**Background:** A coil spring lifts the release rod of a tool clamp back to rest. Its moving end needs a seat on the rod.

**Requirements**
- Rod: 21.94 mm in diameter. A 22 x 1.2 mm circlip on it takes the thrust; its front face is the datum.
- Spring: 37 mm outside, 3.6 mm wire. Its moving end bears 3 mm ahead of the datum, and it pushes toward the circlip with 260 N at rest and 420 N after 12 mm of travel.
- Both move inside a fixed 39 mm bore. Neither spring nor seat may rub on it.
- The seat is slid on from the rod's free end, after the spring.
- It works at every tool change, one million in all, in a dry, covered space.
- Yearly need: 400.

The seat is a flanged ring, turned and parted from 42CrMo4 bar in one set-up. I choose steel because the thrust goes into a narrow circlip, a million times over.

The flange is 38 mm across, so it backs the whole wire and still clears the 39 mm bore by 0.5 mm all round. It is 3 mm thick, as the distance from spring to circlip asks. The spring presses 2.3 mm outside the hub, which bends the flange with 420 × 2.3 = 970 N mm. Spread round the hub, that is about 7 MPa.

The hub, 28.8 mm in diameter, reaches 5 mm into the spring. With 29.8 mm inside the coils, the spring can shift by only 0.5 mm. Without the hub it could move the full 1 mm to the wall and rub.

The 22 mm bore slides freely over the rod, and the spring then holds the ring against its clip.

CAD program (FreeCAD, mm):

```python
"""Spring collar. z = 0 is the face the spring presses on; z points to the circlip, whose front face lies at z = 3."""

import FreeCAD as App
import Part
from FreeCAD import Vector

ROD_D = 22
COLLAR = 3
RETURN_D = 37
RETURN_WIRE = 3.6


def boss(d, z0, z1):
    return Part.makeCylinder(d / 2, z1 - z0, Vector(0, 0, z0))


collar = boss(RETURN_D + 1, 0, COLLAR)
collar = collar.fuse(boss(RETURN_D - 2 * RETURN_WIRE - 1, -5, 0))
collar = collar.cut(boss(ROD_D, -5, COLLAR)).removeSplitter()

result = collar
Part.show(result)
```
